The legs of our toy robot need a back half that also carries the battery box. Datum: floor for z, upright spindle for x and y, y backward.

- Front half: meets it at y = 0, with 4 mm spigots, 1 mm long, for 2 × 8 mm screws at x ±20.5, z 67.2 and x ±18.4, z 6.4.
- Battery box: 37.2 × 53 mm, floor's lower edge at y 15.3, z 10.8, leaning back 8°. Four 3.6 mm posts stand 3.4 mm forward of that floor, at x ±14.8, 11.5 and 42.6 mm up it. A lug 15 mm wide carries the cover's screw and ends 59.4 mm up. The switch's knob, 2 mm square with 2 mm of travel, stands out at the left (+x), 25.7 mm up and 1.75 mm forward of the floor.
- Bearing bridge: sits at y 3.8, z 87, screws at x ±6.6.
- Head board: lies across the neck, many-sided, 27 mm across its corners and 1 mm thick, underside at z 93.6, with a 2.3 mm notch at the back for a key.
- Wheels: 19 mm, x 24.2 to 31.8, pins 2 mm at z 9.5.
- Chest: spins round the neck with a 31.5 mm bore, which at the waist runs from z 71.7 to 73.2.
- Slowly swinging fists hang down to z 51 and must pass the box's upper corners.

Indoor use with falls; 100,000 yearly.

The leaning box decides this shell. I give it a collar whose rim slopes at the same 8°, so the box sits flat while the mould still opens straight along y. The material is ABS with 1.35 mm walls.

The box's posts drop into four 4.4 mm wells in the collar. Each well ends in a 1.2 mm floor, and the screws come through it from inside, where no child reaches them. The body screws sit in 4.2 mm wells, with 1.5 mm of plastic between their heads and the shallow sockets that take the front half's spigots.

Beside the box, louvred wedges rise from the hips. They lift a hanging fist at a slope of 37° at most and let it ride over the corner. A 30.4 mm half tube forms the neck, 0.55 mm clear of the chest, with two bosses inside for the bridge. The wheel arches leave 0.6 mm round the tyres.

The part in CadQuery (millimetres):

```python
"""Leg rear shell. It is drawn toward -y, like a front half, and the last step mirrors it to +y, its place behind the spindle."""

import math
import cadquery as cq


class Plate:
    """A faceted armour plate, drawn from its outline (x, z) toward -y, the way its mould opens."""

    def __init__(
        self,
        outline,  # convex; it holds at the depth "base", where the plate starts
        face,  # the depth of the front, or its side view as (z, depth) points
        bevel=0,
        lean=((0, 0),),  # (x, slope): the front falls away sideways from x
        draft=1.5,  # one angle, or one for each side
        base=0,
        panels=(),  # outlines of shallow recesses in the front
    ):
        self.outline, self.face, self.bevel = outline, face, bevel
        self.lean, self.draft, self.base, self.panels = lean, draft, base, panels


def replace(plate, **changes):
    """The plate with some of its values changed."""
    values = dict(outline=plate.outline, face=plate.face, bevel=plate.bevel, lean=plate.lean, draft=plate.draft, base=plate.base, panels=plate.panels)
    return Plate(**{**values, **changes})


def box(x0, x1, z0, z1):
    return [(x0, z0), (x1, z0), (x1, z1), (x0, z1)]


def whole(*half):
    """A symmetric outline from its +x half, listed upward."""
    return [*half, *((-x, z) for x, z in reversed(half))]


def ridge(slope, flat=0):
    """A front that is flat in the middle and falls away to both sides."""
    return ((flat, slope), (-flat, -slope), *(((0, 0),) if flat else ()))


WALL = 1.35
RIB = 1.0
CORE_DRAFT = 0.75
PANEL_DEPTH = 0.35
SMALL_SCREW_L = 4.75
BODY_CLEAR = 2.4
BODY_WELL = 4.2
BODY_BOSS = 4.0
SMALL_PILOT, SMALL_CLEAR, SMALL_BOSS = 1.35, 2.1, 3.6
WELL_FLOOR = 2.5
SPIGOT_H = 1.0  # each boss of the front half enters a socket here and locates the halves
TUBE_R, TUBE_TOP = 15.2, 96.0
BEAD_R, BEAD_Z, BEAD_H = 16.5, 73.9, 1.1  # a bead on the tube lies over the chest's bore, and takes a pull on the head
HIP_SCREW, ANKLE_SCREW = (20.5, 67.2), (18.4, 6.4)
THIGH_DISC = (12.0, 12.8, 46.2)
BELT = Plate(whole((21, 53.2), (22.2, 55), (22.2, 64.8), (19.8, 67.3)), 13.4, (0, 0, 0, 0.6, 0, 0, 0, 1.2), ridge(0.8, 16.4))
HIP = Plate([(14.2, 52.2), (23.2, 52.2), (25.4, 54), (25.4, 67.4), (23, 70.9), (18, 70.9), (14.2, 67)], 9.4, (1, 1.2, 2, 1.6, 1.2, 1.2, 0))
THIGH = Plate([(3.7, 34), (21.9, 34), (18.7, 57.4), (3.7, 57.4)], THIGH_DISC[1], (0, 2.6, 0, 1))
SHIN = Plate([(6.2, 12), (24.7, 12), (22, 40.2), (4, 39.6)], [(12, 17), (24, 18.6), (37.4, 19.6), (40.2, 17.4)], (0, 1.8, 0, 1.6), panels=([(7.8, 27.4), (19.8, 27.4), (19.2, 36.6), (7.2, 36.2)],))
CALF = Plate([(14.6, 13), (29, 13), (30.9, 24), (27.7, 39.2), (25.4, 42.5), (14.6, 42.5)], 10.2, (0, 0, 0.8, 1.2, 2, 0), ((23, 0.2),), panels=([(24.6, 25), (28.6, 25.8), (25.9, 38.4), (23.4, 38.6)],))
GUARD = Plate([(23.2, 4.6), (34, 4.6), (35.1, 8), (35.7, 21.2), (29.5, 24.6), (23.2, 21.2)], [(4.6, 10), (9.4, 12.6), (24.6, 12.6)], (0, 0, 0.4, 0.4, 0.4, 0), draft=(4, 1.5, 1.5, 1.5, 1.5, 1.5),
              panels=([(25.2, 10.2), (33.8, 10.2), (34.3, 20.4), (29.5, 23.1), (25.2, 20.6)],))
WHEEL_FIN = Plate(box(32.1, 33.9, 2, 6.4), [(2, 3), (4.6, 7), (6.4, 8)], (0, 0.4, 0, 0))
SOLE_Z, SOLE_L = 1.0, 21.0  # SOLE_L is the front half's sole; the heel here takes only the foot's outline
FOOT = Plate([(2.7, SOLE_Z), (28.4, SOLE_Z), (29.6, 6), (29.6, 11.4), (24.6, 17), (6, 17), (2.7, 11.5)], [(SOLE_Z, SOLE_L), (4.4, 30.6), (7.8, 30.6), (10.6, 26), (17, 13)], (0, 0.8, 1, 1, 0, 1, 0.8),
             ((8, 0.22),), (CORE_DRAFT, 4, 4, 2, 2, 6, 9.5), panels=(box(14, 22, 4.9, 9.6),))
THIGH_SIDE = Plate(box(16, 23.5, 38.5, 48.9), 5, (0, 0.8, 0.8, 0))
CALF_STUDS = [Plate(box(26.6 + 0.62 * k, 28.7 + 0.62 * k, 35.4 - 2.9 * k, 37.2 - 2.9 * k), 4, 0.3) for k in range(5)]
REAR_HIP = replace(HIP, face=[(52.2, 9), (63, 21), (70.9, 22)], bevel=(1, 1.4, 0.8, 0.5, 0.4, 0.4, 0), draft=0.75)
HIP_WEDGE = Plate([(17.4, 52.2), (23.2, 52.2), (25.4, 54), (25.4, 63.6), (17.4, 63.6)], [(52.2, 27), (56, 34), (63.6, 35)], lean=((0, 0), (20, 2.8)), draft=0.75,
                  panels=tuple(box(20.8, 26, z, z + 1.1) for z in (57, 59.1, 61.2)))
REAR_CALF = replace(CALF, panels=())
REAR_BELT = replace(BELT, face=12, bevel=0)
REAR_THIGH = replace(THIGH, face=9.5)
REAR_SHIN = replace(SHIN, face=12.5, panels=())
REAR_GUARD = replace(GUARD, face=[(4.6, 10.4), (9, 12.2), (24.6, 12.2)], bevel=(0, 1.6, 0.4, 0.4, 0.4, 0), panels=())
HEEL = replace(FOOT, face=[(2, 12.5), (5, 14.5), (9.6, 14.5), (17, 11)], lean=((0, 0), (22, 0.45), (8, -0.8)), bevel=0, draft=(4.5, 4, 4, 2, 2, 2, 2), panels=())
LEG_REAR_TRIM = [
    THIGH_SIDE,
    Plate([(18.4, 38), (21.7, 38), (20.7, 49.8), (18.4, 49.8)], 8.5, (0, 1, 0, 0)),  # outer cheek
    Plate([(24.6, 25.2), (29, 26), (26.4, 38.6), (23.2, 39)], 11, 0.3, ((23, 0.2),), base=8),  # calf plate
    *(Plate(box(23, 23.9, z, z + 1), 3.8) for z in (43.8, 46.2)),  # ribs on the thigh's side
    Plate(box(8.6, 15, 5.6, 8.6), 15.3, 0.5, base=13.6),  # heel pad
]
BOX_Y, BOX_Z, BOX_TILT = 15.3, 10.8, 8.0
BOX_W = 37.2
BOX_L = 53.0
HOOD_W = 15.0
HOOD_L = 59.4
STANDOFF = 3.4
BOX_SCREW_X, BOX_SCREW_ZS = 14.8, (11.5, 42.6)
BOX_WELL_D, BOX_WELL_BORE = 6.4, 4.4
SWITCH_Z = 25.7
SWITCH_T = 3.3
KNOB = 2.0
KNOB_TRAVEL = 2.0
SHAFT_D = 2.0
PLAY = 0.2
WHEEL_R = 9.5
WHEEL_X = 24.2
WHEEL_L = 7.6
WHEEL_PIN_X, WHEEL_PIN_L = 21.7, 12.0  # ISO 2338
EAR_T = 1.2
BRIDGE_Z = 87.0
BRIDGE_SCREW_X = 6.6
BRIDGE_SEAT = 3.8
HEAD_BOARD_Z, HEAD_BOARD_T, HEAD_BOARD_R = 93.6, 1.0, 13.5  # a groove just under the tube's top keeps the board
KEY_W = 2.0
BOX_PLACE = cq.Location((0, BOX_Y, BOX_Z), (1, 0, 0), -BOX_TILT)
BOX_SCREWS = [(s * BOX_SCREW_X, z) for z in BOX_SCREW_ZS for s in (1, -1)]
TUBE_MOUTH_R = HEAD_BOARD_R - 1.1


def dot(a, b):
    return a[0] * b[0] + a[1] * b[1] + a[2] * b[2]


def facet(normal, point):
    size = math.sqrt(dot(normal, normal))
    return tuple(v / size for v in normal), dot(normal, point) / size


def faceted(facets):
    """The convex solid that lies behind all facets."""
    faces = []
    for normal, distance in facets:
        frame = cq.Plane(cq.Vector(*normal) * distance, None, cq.Vector(*normal))
        corners = [frame.toWorldCoords(p).toTuple() for p in box(-400, 400, -400, 400)]
        for other, limit in facets:
            heights = [dot(other, p) - limit for p in corners]
            kept = []
            for p, q, a, b in zip(corners, corners[1:] + corners[:1], heights, heights[1:] + heights[:1]):
                if a <= 1e-7:
                    kept.append(p)
                if min(a, b) < -1e-7 and max(a, b) > 1e-7:
                    kept.append(tuple(u + (v - u) * a / (a - b) for u, v in zip(p, q)))
            corners = kept
        if len(corners) > 2:
            outline = cq.Wire.makePolygon([cq.Vector(*p) for p in corners], close=True)
            faces.append(cq.Face.makeFromWires(outline))
    return cq.Solid.makeSolid(cq.Shell.makeShell(faces)).fix()


def sides(outline, draft, base):
    drafts = draft if isinstance(draft, tuple) else [draft] * len(outline)
    return [facet((b[1] - a[1], -math.dist(a, b) * math.tan(math.radians(angle)), a[0] - b[0]), (a[0], -base, a[1])) for a, b, angle in zip(outline, outline[1:] + outline[:1], drafts)]


def fronts(plate):
    view = plate.face if isinstance(plate.face, list) else [(0, plate.face), (1, plate.face)]
    return [facet((slope, -1, (d0 - d1) / (z1 - z0)), (x, -d0, z0)) for (z0, d0), (z1, d1) in zip(view, view[1:]) for x, slope in plate.lean]


def pad(plate, wall=0.0):
    """The plate as a solid; with a wall, the room inside it."""
    walls, front = sides(plate.outline, plate.draft, plate.base), fronts(plate)
    bevels = plate.bevel if isinstance(plate.bevel, tuple) else [plate.bevel] * len(walls)
    facets = walls + front
    for (side, a), size in zip(walls, bevels):
        for face, b in front if size else ():
            normal = tuple(u + v for u, v in zip(side, face))
            length = math.sqrt(dot(normal, normal))
            facets.append((tuple(v / length for v in normal), (a + b - size * math.sqrt(1 - dot(side, face) ** 2)) / length))
    solid = faceted([(normal, distance - wall) for normal, distance in facets] + [((0, 1, 0), -plate.base + bool(wall))])
    for outline in () if wall else plate.panels:
        behind = faceted(sides(box(-60, 60, -60, 130), 0, 0) + [(normal, distance - PANEL_DEPTH) for normal, distance in front] + [((0, 1, 0), 1)])
        solid = solid.cut(well(outline, 0, draft=0).cut(behind))
    return solid


def well(outline, floor, mouth=40.0, draft=1.0):
    """A pocket that opens toward -y from a floor at that depth, or with that side view."""
    base = min(d for _, d in floor) if isinstance(floor, list) else floor
    floors = [(tuple(-v for v in normal), -distance) for normal, distance in fronts(Plate(outline, floor))]
    return faceted(sides(outline, -draft, base) + floors + [((0, -1, 0), mouth)])


def post(at, d, start, end, draft=CORE_DRAFT):
    """A round post or hole between two depths, d across at the start; it narrows by the draft."""
    length = abs(end - start)
    place = cq.Location((at[0], -start, at[1]), (1, 0, 0), math.copysign(90, end - start))
    if not draft:
        return cq.Solid.makeCylinder(d / 2, length).moved(place)
    return cq.Solid.makeCone(d / 2, d / 2 - length * math.tan(math.radians(draft)), length).moved(place)


def rod(d, start, end):
    start, end = cq.Vector(*start), cq.Vector(*end)
    return cq.Solid.makeCylinder(d / 2, (end - start).Length, start, end - start)


def rib(a, b, start, end, thick=RIB):
    """A rib along a line, from its top at the depth start to its root at the depth end."""
    across = cq.Vector(b[1] - a[1], a[0] - b[0], 0).normalized() * (thick / 2)
    outline = [(p[0] + s * across.x, p[1] + s * across.y) for p, s in ((a, -1), (a, 1), (b, 1), (b, -1))]
    return well(outline, start, end, 0.6)


def turned(profile):
    """A solid of revolution about z from (r, z) points."""
    return cq.Workplane("XZ").polyline(profile).close().revolve(360, (0, 0, 0), (0, 1, 0)).val()


def pair(shapes):
    """The shapes on the +x side, and their mirror images."""
    return [s for shape in shapes for s in (shape, shape.mirror("YZ"))]


FRONT_HALF = cq.Solid.makeBox(200, 100, 300, cq.Vector(-100, -100, -100))


def box_point(y, z):
    """Depth and height of a point of the battery box."""
    p = (BOX_PLACE * cq.Location((0, y, z))).toTuple()[0]
    return p[1], p[2]


def collar(width, z0, z1):
    """The rear shell's collar, on whose sloping rim the battery box sits."""
    (d0, low), (d1, high) = box_point(0, z0), box_point(0, z1)
    rise = lambda depth, angle: depth * math.tan(math.radians(angle))
    outline = box(-width / 2 - rise(d0, 1), width / 2 + rise(d0, 1), low - rise(d0, 1.5), high + rise(d1, BOX_TILT + 0.5))
    return Plate(outline, [(low, d0), (high, d1)], draft=(1.5, 1, BOX_TILT + 0.5, 1))


def box_berth(wall=0.0):
    """The room that the battery box takes between the hip wedges; with a wall, that and the wall round it."""
    half = BOX_W / 2 + 0.2 + wall
    return well(box(-half, half, 30, 70), [box_point(-0.1 - wall, z)[::-1] for z in (0, BOX_L)], draft=CORE_DRAFT)


def box_well(at, d, floor):
    """A round well in the collar, whose floor lies square to the battery box."""
    depth, z = box_point(floor, at[1])
    above = well(box(-20, 20, 0, 80), [box_point(floor, k)[::-1] for k in (0, BOX_L)])
    return post((at[0], z - 0.2), d, depth - 1, depth + 8, -CORE_DRAFT).intersect(above)


COLLAR, HOOD = collar(BOX_W, 0, BOX_L), collar(HOOD_W, BOX_L - 12, HOOD_L)
LEG_REAR = dict(middle=[REAR_BELT], side=[REAR_HIP, REAR_THIGH, REAR_SHIN, REAR_CALF, REAR_GUARD, HEEL])


def plates(middle, side, wall=0.0):
    return [pad(plate, wall) for plate in middle] + pair([pad(plate, wall) for plate in side])


def neck_tube():
    bead = [(TUBE_R, BEAD_Z - 0.1), (BEAD_R, BEAD_Z), (BEAD_R, BEAD_Z + BEAD_H - 0.3), (TUBE_R, BEAD_Z + BEAD_H)]
    tube = turned([(0, 62), (TUBE_R - 3, 62), (TUBE_R, 63.6), *bead, (TUBE_R, TUBE_TOP - 0.2), (TUBE_R - 3, TUBE_TOP), (2, TUBE_TOP + 1.8), (0, TUBE_TOP + 1.8)])
    return tube.intersect(FRONT_HALF)


def leg_rear_skin():
    first, *others = plates(**LEG_REAR) + [pad(COLLAR), pad(HOOD), neck_tube()]
    skin = first.fuse(*others).clean()
    skin = skin.fuse(*pair([pad(plate) for plate in LEG_REAR_TRIM + CALF_STUDS + [WHEEL_FIN]] + [pad(HIP_WEDGE).cut(box_berth())])).clean()
    skin = skin.cut(*pair([post(at, BODY_WELL, WELL_FLOOR, 24, -0.5) for at in (HIP_SCREW, ANKLE_SCREW)])).clean()
    skin = skin.cut(*[box_well(at, BOX_WELL_BORE, -STANDOFF) for at in BOX_SCREWS]).clean()
    (d0, z0), (d1, z1) = (box_point(-STANDOFF + (SWITCH_T - KNOB) / 2 - 0.3, SWITCH_Z + s * ((KNOB + KNOB_TRAVEL) / 2 + 0.3)) for s in (-1, 1))
    return skin.cut(well(box(BOX_W / 2 - 2, BOX_W / 2 + 1, z0 - 0.4, z1), [(z0, d0), (z1, d1)], draft=3.5)).clean()  # for the switch's knob


def boss(at, d, *ties, start=0.0):
    """A screw boss that grows from its top to the shell's wall, with ribs toward side walls."""
    return [post(at, d, start, 32, -0.5)] + [rib(at, (at[0] + x, at[1] + z), start, 32, 0.6 * d) for x, z in ties]


def small_pilot(at, top):
    return post(at, SMALL_PILOT + 0.05, top, top + SMALL_SCREW_L - EAR_T + 0.6, 0.5)


def screw_seat(at):
    """In a rear half: the socket for the other half's spigot, and the hole for the screw."""
    return [post(at, BODY_BOSS + PLAY, 0, SPIGOT_H, 2), post(at, BODY_CLEAR, 0, WELL_FLOOR + 0.1, 0)]


def leg_room(parts):
    """What both leg shells hold: the plates' rooms, the tube with the head board's groove, and the wheel arches."""
    bore, ledge, top = TUBE_R - WALL, TUBE_MOUTH_R, HEAD_BOARD_Z + HEAD_BOARD_T
    tube = turned([(0, 62), (bore - 2, 62), (bore, 64.6), (bore, HEAD_BOARD_Z - 2), (ledge, HEAD_BOARD_Z - 1.2), (ledge, HEAD_BOARD_Z - 0.13), (bore - 0.15, HEAD_BOARD_Z - 0.03),
                   (bore - 0.15, top + PLAY), (ledge, top + PLAY + 0.1), (ledge, TUBE_TOP + 2), (0, TUBE_TOP + 2)])
    x0, x1 = WHEEL_X - PLAY, WHEEL_X + WHEEL_L + PLAY
    arch = rod(2 * WHEEL_R + 1.2, (x0 - 1, 0, WHEEL_R), (x1 + 1, 0, WHEEL_R)).intersect(pad(Plate(box(x0 - 0.1, x1 + 0.1, -2, 22), 12, draft=CORE_DRAFT)))
    first, *others = plates(**parts, wall=WALL) + [tube] + pair([arch, pad(THIGH_SIDE, WALL)])
    room = first.fuse(*others).clean()
    return room.cut(*pair([well(box(WHEEL_PIN_X + 0.6, x0 - 0.1, WHEEL_R - 2.4, WHEEL_R + 2.4), 0, 32, 0.6), well(box(x1 + 0.1, x1 + 3, WHEEL_R - 6, WHEEL_R + 2.4), 0, 14, 0.6)])).clean()


def wheel_pin_seats():
    return pair([rod(SHAFT_D + 0.1, (WHEEL_PIN_X - PLAY, 0, WHEEL_R), (WHEEL_PIN_X + WHEEL_PIN_L + PLAY, 0, WHEEL_R))])


bridge_screws = [(s * BRIDGE_SCREW_X, BRIDGE_Z) for s in (1, -1)]
room = leg_room(LEG_REAR).fuse(pad(replace(COLLAR, face=30), WALL), pad(replace(HOOD, face=30), WALL)).clean()
room = room.fuse(*pair([pad(HIP_WEDGE, WALL).cut(box_berth(WALL)).intersect(pad(Plate(box(0, 30, 40, 70), 26)))])).clean()
room = room.cut(*pair([s for at, tie in ((HIP_SCREW, (4.6, 0)), (ANKLE_SCREW, (4.4, 1.4))) for s in boss(at, BODY_WELL + 2.2, tie)])).clean()
room = room.cut(*[box_well(at, BOX_WELL_D, -STANDOFF - EAR_T) for at in BOX_SCREWS]).clean()
room = room.cut(*[s for at in bridge_screws for s in boss(at, SMALL_BOSS, start=BRIDGE_SEAT)]).clean()
room = room.cut(well(box(-KEY_W / 2, KEY_W / 2, HEAD_BOARD_Z - 0.5, HEAD_BOARD_Z + 1.5), TUBE_MOUTH_R)).clean()  # key for the head board

part = leg_rear_skin().cut(room).clean()
part = part.cut(*pair(screw_seat(HIP_SCREW) + screw_seat(ANKLE_SCREW)), *[small_pilot(at, BRIDGE_SEAT) for at in bridge_screws], *wheel_pin_seats()).clean()
seats = [(x, *box_point(-STANDOFF - EAR_T / 2, z)) for x, z in BOX_SCREWS]
part = part.cut(*[post((x, z), SMALL_CLEAR + 0.1, depth - 1.5, depth + 1.5, 0) for x, depth, z in seats]).clean()

result = cq.Workplane(obj=part.mirror("XZ"))
```
